Most of the switchgear of a control cabinet sits on this plate, which goes in through a door opening of 660 x 740 and screws to four M8 stand-offs, 15 long, at (±290, ±315) from its middle. The back cannot be reached afterwards. It carries a 21 kg transformer on four M6 screws, 200 square about (165, -185), and an M6 earth screw at (-290, -50). M4 screws hold three drivers at x = 110, 175 and 240, y = 215 (140 apart upright), a controller at (-225, 215) (100 upright), a regulator at (190, 40) (110 across) and two rails at (-120, 40) and (-120, -190) (300 across). A circuit board at (-60, 215) needs eight M3 stand-offs: at (±85, ±55), (0, ±38), (66, 0) and (-82, -27) from its own middle. Metal housings must be earthed through it. 60 a year.

Nobody can hold a nut behind this plate, so every unit, or the rail that it clips to, screws into a thread in the plate itself: eight M3, fourteen M4 and five M6. That sets the thickness. At 6 mm an M6 screw has a full diameter of thread, and the transformer's 206 N puts only about 52 N of shear on each of its four.

The material is 6061, laser-cut, then drilled and tapped. It stays bare, because a coating would break the earth path from the housings. In aluminium the plate weighs 640 x 700 x 6 x 2.7 x 10⁻⁶ = 7.3 kg; steel would be nearly three times that, on a cabinet that already carries a heavy transformer.

Its outline, 640 x 700 with corners of 6, passes the door opening with 10 at each side and 20 at top and bottom. Four plain 9 mm holes meet the stand-offs.

The part in CadQuery (millimetres):

```python
"""Back plate. Bare, so that it earths what it carries; every unit comes off it from the front."""

import cadquery as cq

SIDES = (-1, 1)
CLEARANCE = {3: 3.4, 4: 4.5, 5: 5.5, 6: 6.6, 8: 9, 10: 11}
CABINET_SCREWS = [(x, y) for x in (-290, 290) for y in (-315, 315)]
BACK_PLATE = (640, 700, 6)
DRIVERS_AT = [(x, 215) for x in (110, 175, 240)]
DRIVER_HOLES = 140
BOARD_AT = (-60, 215)
BOARD_HOLES = [(s * 85, t * 55) for s in SIDES for t in SIDES] + [(0, 38), (0, -38), (66, 0), (-82, -27)]
CONTROLLER_AT = (-225, 215)
CONTROLLER_HOLES = 100
DIN_X = -120
DIN_YS = (40, -190)
DIN_HOLES = 300
REGULATOR_AT, REGULATOR_HOLES = (190, 40), 110
TRANSFORMER_AT = (165, -185)
TRANSFORMER_HOLES = 200
EARTH_AT = (-290, -50)


def grid(dx, dy, centre=(0, 0)):
    """The corners of a rectangular hole pattern."""
    return [(centre[0] + i * dx / 2, centre[1] + j * dy / 2) for i in SIDES for j in SIDES]


def pair(centre, dx=0, dy=0):
    return [(centre[0] + s * dx / 2, centre[1] + s * dy / 2) for s in SIDES]


BOARD_POSTS = [(BOARD_AT[0] + x, BOARD_AT[1] + y) for x, y in BOARD_HOLES]
DIN_SCREWS = [p for y in DIN_YS for p in pair((DIN_X, y), dx=DIN_HOLES)]
TRANSFORMER_SCREWS = grid(TRANSFORMER_HOLES, TRANSFORMER_HOLES, TRANSFORMER_AT)
M4_ON_PLATE = [*[p for at in DRIVERS_AT for p in pair(at, dy=DRIVER_HOLES)], *pair(CONTROLLER_AT, dy=CONTROLLER_HOLES), *DIN_SCREWS, *pair(REGULATOR_AT, dx=REGULATOR_HOLES)]
BACK_PLATE_TAPS = {3: BOARD_POSTS, 4: M4_ON_PLATE, 6: [*TRANSFORMER_SCREWS, EARTH_AT]}

w, h, t = BACK_PLATE
plate = (
    cq.Workplane("XY")
    .box(w, h, t, centered=(True, True, False))
    .edges("|Z")
    .fillet(6)
    .faces(">Z")
    .workplane(origin=(0, 0, 0))
    .pushPoints(CABINET_SCREWS)
    .hole(CLEARANCE[8])
)
for m, places in BACK_PLATE_TAPS.items():
    plate = plate.faces(">Z").workplane(origin=(0, 0, 0)).pushPoints(places).hole(m)

result = plate
```
